This bracket hangs a centrifuge's lid lock under the deck. The datum is the lock shaft's axis at mid-machine: x across, y rearward, z up, in mm.
- Deck: underside at z = 45; M5 clearance holes at x = ±130, y = -36 and 12.
- Shaft: 12, in bushes 14 outside with 1 mm flanges. Hooks, 8 thick, at x = ±161.5; a gear starts at x = 172.3.
- Strikers drop to z = 23 through deck slots 30 x 26 at (±161.5, -5.5).
- Gear motor, inside right: axis z = -42, boss 12, M3 threads at y = ±13.4, 0.75 above and 14.75 below it.
- Left: M5 stops at y, z = (-22, -14.3) and (19.7, -11). Right: M2 switch screws at y = -18.5 ± 4.75, z = -18.8.
- Front panel: stands on the base plate, held there by two M5 screws. Its head, top z = -3.5, reaches back to y = -31 and has slots 4.5 x 8.6 at (±168.5, -43).
- Guard ring: 412 across, centre y = 222.

Pull: 400 N upward at one hook. 150 a year.

One bent piece of 3 mm S235 holds everything in line: a web under the deck and a cheek at each end. The bush seats are reamed after bending, so the bends' errors do not tilt the shaft.

The cheeks' inner faces are at x = ±167, outside the hooks. With the bushes' flanges in between, 0.5 mm stays free. A pull on the lid presses the web up against the deck, so the screws carry little of it.

Openings of 30 x 26 mm run through web and bend for the strikers. They end 12 mm above the bush seats. The right cheek reaches 72 mm below the shaft for the motor, the left one only 30.

A tongue 8 mm wide on each cheek drops into the panel's slot and holds its head, so only the two screws at its foot need a tool. The web is cut back 3 mm clear of the ring. The switch's holes are 4.5 mm wide, so it can be set.

CAD program (CadQuery, mm):

```python
"""Lock carrier, in the machine's coordinates: the brief's datum, on the lock shaft's axis, is at (0, -216, 365)."""

import math
import cadquery as cq

DECK = 412
AXIS_Y = 6  # the guard ring's centre
SHELL_T = 2
DOOR_TOP = 363
GUARD_R = 201
GUARD_T = 5
MODULE = 1
PINION_TEETH = 28
GEAR_TEETH = 56
SWITCH_HOLES = (-4.75, 4.75)
SWITCH_SETTING = 4.5
LEVER_AT = (-8.6, 7.6)
LEVER_L = 16
LEVER_T = 0.3
LEVER_SET = 3.6
SWITCH_REACH = LEVER_AT[1] + LEVER_L * math.sin(math.radians(LEVER_SET)) + LEVER_T / 2
LOCK_Y = -216
LOCK_Z = 365
LOCK_TURN = 45
CHEEK_X, CARRIER_T, CARRIER_SPAN, CHEEK_STEP, TONGUE = 167, 3, (-268, -188), -246, (-263, -255, 352)
CARRIER_SCREWS = [(s * 130, y) for y in (-252, -204) for s in (-1, 1)]
HOOK_X = 161.5
HOOK_HUB = 12
BEAK_OUT = 40
TAIL = (-27, -10, -2)
HOOK_BACK = ((HOOK_HUB, -20), (BEAK_OUT, 44))  # radius and angle
STRIKER_W = 26
STRIKER_SLOT, STRIKER_SLOT_Y = (STRIKER_W + 4, 26), LOCK_Y - 5.5
LOCK_MOTOR_Z = LOCK_Z - MODULE * (PINION_TEETH + GEAR_TEETH) / 2
SPUR_OFF, SPUR_RING = 7, 15.5
SPUR_HOLES = [(SPUR_RING * math.cos(math.radians(a)), SPUR_RING * math.sin(math.radians(a)) - SPUR_OFF) for a in (30, 150, 210, 330)]
LOCK_SWITCH = (LOCK_Y - 18.5, LOCK_Z + TAIL[1] - SWITCH_REACH)
CLEAR = {3: 3.4, 4: 4.5, 5: 5.5, 6: 6.6, 8: 9}


def polar(r, angle, about=(0, 0)):
    return about[0] + r * math.cos(math.radians(angle)), about[1] + r * math.sin(math.radians(angle))


def shifted(spots, by):
    return [(x + by[0], y + by[1]) for x, y in spots]


def holes(plane, spots, d, depth):
    """Pins to cut away, from the plane along its normal."""
    return plane.pushPoints(spots).circle(d / 2).extrude(depth)


AXIS = (0, AXIS_Y)


def lock_stops(head_r=4.25, along=14):
    """Two M5 heads: the left hook's tail meets one when locked, its back the other when free."""
    root, tip = (cq.Vector(*polar(r, a - LOCK_TURN)) for r, a in HOOK_BACK)
    back = (tip - root).normalized()
    free = root + back * along + cq.Vector(back.y, -back.x) * head_r
    return shifted([(TAIL[0] + 5, TAIL[1] - head_r), (free.x, free.y)], (LOCK_Y, LOCK_Z))


LOCK_STOPS = lock_stops()

t, (front, rear), top = CARRIER_T, CARRIER_SPAN, DECK - SHELL_T
half, shoulder = CHEEK_X - t, DOOR_TOP + 0.5
bend_z = top - 2 * t
left, right = (-half, bend_z), (half, bend_z)  # the bends' axes

# the web with its two bends
carrier = (
    cq.Workplane("XZ", origin=(0, rear, 0))
    .moveTo(-half - 2 * t, bend_z)
    .threePointArc(polar(2 * t, 135, left), (-half, top))
    .lineTo(half, top)
    .threePointArc(polar(2 * t, 45, right), (half + 2 * t, bend_z))
    .lineTo(half + t, bend_z)
    .threePointArc(polar(t, 45, right), (half, top - t))
    .lineTo(-half, top - t)
    .threePointArc(polar(t, 135, left), (-half - t, bend_z))
    .close()
    .extrude(rear - front)
)
web = cq.Workplane("XY", origin=(0, 0, top - t))
carrier = carrier.cut(holes(web, [AXIS], 2 * (GUARD_R + GUARD_T + 3), t))
carrier = carrier.cut(holes(web, CARRIER_SCREWS, CLEAR[5], t))

for s, low in ((-1, LOCK_Z - 30), (1, LOCK_MOTOR_Z - 30)):
    plane = cq.Workplane("YZ", origin=(CHEEK_X if s > 0 else -CHEEK_X - t, 0, 0))
    outline = [(front, bend_z), (front, shoulder), (TONGUE[0], shoulder), (TONGUE[0], TONGUE[2] + 2), (TONGUE[0] + 2, TONGUE[2]), (TONGUE[1] - 2, TONGUE[2]),
               (TONGUE[1], TONGUE[2] + 2), (TONGUE[1], shoulder), (CHEEK_STEP, shoulder), (CHEEK_STEP, low), (rear, low), (rear, bend_z)]
    cheek = plane.polyline(outline).close().extrude(t)
    cheek = cheek.cut(holes(plane, [(LOCK_Y, LOCK_Z)], 14, t))
    if s < 0:
        cheek = cheek.cut(holes(plane, LOCK_STOPS, CLEAR[5], t))
    else:
        cheek = cheek.cut(holes(plane, [(LOCK_SWITCH[0] + y, LOCK_SWITCH[1]) for y in SWITCH_HOLES], SWITCH_SETTING, t))
        cheek = cheek.cut(holes(plane, [(LOCK_Y, LOCK_MOTOR_Z)], 12.4, t))
        cheek = cheek.cut(holes(plane, shifted(SPUR_HOLES, (LOCK_Y, LOCK_MOTOR_Z)), CLEAR[3], t))
    striker_slot = (
        cq.Workplane("XY", origin=(s * HOOK_X, STRIKER_SLOT_Y, top))
        .rect(*STRIKER_SLOT)
        .extrude(-(top - LOCK_Z - 19))
    )
    carrier = carrier.union(cheek).cut(striker_slot)

result = carrier
```
